- Job: the stationary arm of a locking C-clamp. It backs one tilting pad.
- Datum: the axis of the moving jaw's pivot; y runs toward the pads, x away from the moving jaw.
- Held by two rivets at (6.5, 9.5) and (4.5, -11), between handle walls 6.55 mm apart. The walls end at y = 15.
- The moving jaw's boss, 5 mm in radius, turns about the datum in the same plane.
- Pad: on a 5 mm rivet at (4.5, 65.2). The back of its shoe lies 8 mm from that rivet, its ears are 6.7 mm apart and a 0.5 mm washer goes between. It must tilt at least 20° each way, then stop.
- Load: 1.5 kN on the pad, toward +x and 6° upward. It should go into the jaw, not the pad's rivet.
- The arm must clear a flange 20 mm out from the clamped sheet, 45 mm in from the pad's centre.
- Workshop damp and weld spatter. Yearly need: 100,000.

Clearing the flange forces the arm into a C, so its lower bend sits 54 mm from the load and sees 81 Nm. A section 11.8 mm deep and 6.2 mm thick has about 125 mm³ after draft and rounding, which gives 650 MPa before the bend's own stress rise. That calls for 42CrMo4, drop forged and hardened to 42–48 HRC. The sides have 5° of draft from a flat middle plane, and the edges are rounded at 1.5 mm.

The root thickens to 6.4 mm, which fills the handle and keeps its walls off the thinner moving jaw. At mid-thickness it has at least 2.5 mm of metal round each 4.6 mm rivet hole, and a hollow 0.9 mm clear of the pivot boss.

At the tip, a nose of 8 mm radius bears on the shoe. The jaw's hole for the pad's rivet is 5.3 mm, so the rivet floats and carries no clamping load. Two lobes beside the nose stop the tilt at about 23.5°.

The model, in FreeCAD:

```python
"""Fixed jaw. The brief's datum, the moving jaw's pivot, lies at A here; x and y run the same way."""

from math import asin, atan2, cos, degrees, dist, radians, sin, tan

import FreeCAD as App
import Part
from FreeCAD import Vector


def polar(origin, radius, angle):
    return origin[0] + radius * cos(radians(angle)), origin[1] + radius * sin(radians(angle))


def bearing(a, b):
    return degrees(atan2(b[1] - a[1], b[0] - a[0]))


A = (-4.5, 89.5)                    # moving jaw in the fixed handle
JAW_RIVETS = [(2, 99), (0, 78.5)]
GRIP, GRIP_ANGLE, PAD_GAP = (-9.5, 153.7), 6, 0.2       # where the pads meet, and the lean of their faces
TIP_EYE = 5.3                                           # the pad floats in it, so that the jaw's nose takes the load
FRAME_HOLE = 4.6                                        # the fixed jaw's plain rivets swell to fill it
PAD_T = 1.52
PAD_HEIGHT = 9.5
JAW_T = 6.2
FIXED_TIP = polar(GRIP, PAD_HEIGHT + PAD_GAP / 2, GRIP_ANGLE)
ROOT_T, ROOT_END = 6.4, (10, 107)                       # the fixed jaw's thicker root keeps the cheeks off the moving jaw
DRAFT, JAW_EDGE = 5, 1.5
LOBE, LOBE_R = (4.2, 5.6), 1.9
BOSS_R, BOSS_ROOM = 5, 0.9                              # the boss at A, and its clearance in the fixed jaw
ROOT_R = 5.2                                            # round the fixed jaw's rivets
NOSE_R = PAD_HEIGHT - PAD_T                             # the nose bears on the back of the pad
JAW_ROOT = [(*JAW_RIVETS[0], ROOT_R), (*A, -BOSS_R - BOSS_ROOM), (JAW_RIVETS[1][0] + 0.4, JAW_RIVETS[1][1], ROOT_R), (15.6, 77.9, -10)]
FIXED_ARM = [(2.2, 147.3, -3), (14.4, 145.2, -5.5), (18.8, 115.9, -9), (5, 129.2, -25), *JAW_ROOT, (24, 114, 16.5), (22.4, 154, 8), (1.5, 162.2, -3)]


def outline(circles, inset=0, height=0):
    """A wire of arcs of the circles and the tangents between them."""
    circles = [((x, y), r - inset) for x, y, r in circles]
    pairs = list(zip(circles, circles[1:] + circles[:1]))
    ways = [bearing(a, b) - degrees(asin((rb - ra) / dist(a, b))) for (a, ra), (b, rb) in pairs]
    edges = []
    for ((a, ra), (b, rb)), way, after in zip(pairs, ways, ways[1:] + ways[:1]):
        # positive radii turn left, negative ones right
        turn = (after - way) % 360 if rb > 0 else -((way - after) % 360)
        leave = Vector(*polar(a, ra, way - 90), height)
        touch, middle, end = (
            Vector(*polar(b, rb, way - 90 + part * turn), height) for part in (0, 0.5, 1)
        )
        edges.append(Part.LineSegment(leave, touch).toShape())
        edges.append(Part.Arc(touch, middle, end).toShape())
    return Part.Wire(edges)


def jaw_forging(arm, tip, angle, thickness):
    """The arm ends in a nose that backs the pad, between two lobes that stop its tilt."""
    right, left = (polar(polar(tip, LOBE[0], angle), LOBE[1], angle + side) for side in (-90, 90))
    circles = [*arm, (*right, LOBE_R), (*tip, NOSE_R), (*left, LOBE_R)]
    height = thickness / 2
    half = Part.makeLoft(
        [outline(circles), outline(circles, height * tan(radians(DRAFT)), height)],
        True,
        True,
    )
    top = max(half.Faces, key=lambda face: face.CenterOfMass.z)
    return half.makeFillet(JAW_EDGE, top.Edges)


def fixed_jaw_forging():
    x, y = ROOT_END
    rims = []
    for inset, z in ((0, JAW_T / 2), (tan(radians(80)), JAW_T / 2 + 1)):
        near, far = -inset, inset - 50
        corners = [(near, near), (far, near), (far, far), (near, far), (near, near)]
        rims.append(Part.makePolygon([Vector(x + dx, y + dy, z) for dx, dy in corners]))
    root = Part.makeLoft(rims, True, True)
    room = Part.makeBox(400, 400, JAW_T, Vector(-200, -200, -JAW_T / 2)).fuse(root)
    return jaw_forging(FIXED_ARM, FIXED_TIP, GRIP_ANGLE + 180, ROOT_T).common(room)


rivet_holes = [Part.makeCylinder(FRAME_HOLE / 2, 2 * JAW_T, Vector(x, y, -JAW_T)) for x, y in JAW_RIVETS]
tip_eye = Part.makeCylinder(TIP_EYE / 2, 2 * JAW_T, Vector(*FIXED_TIP, -JAW_T))

half = fixed_jaw_forging()
for hole in [*rivet_holes, tip_eye]:
    half = half.cut(hole)

result = half.fuse(half.mirror(Vector(0, 0, 0), Vector(0, 0, 1)))
Part.show(result)
```
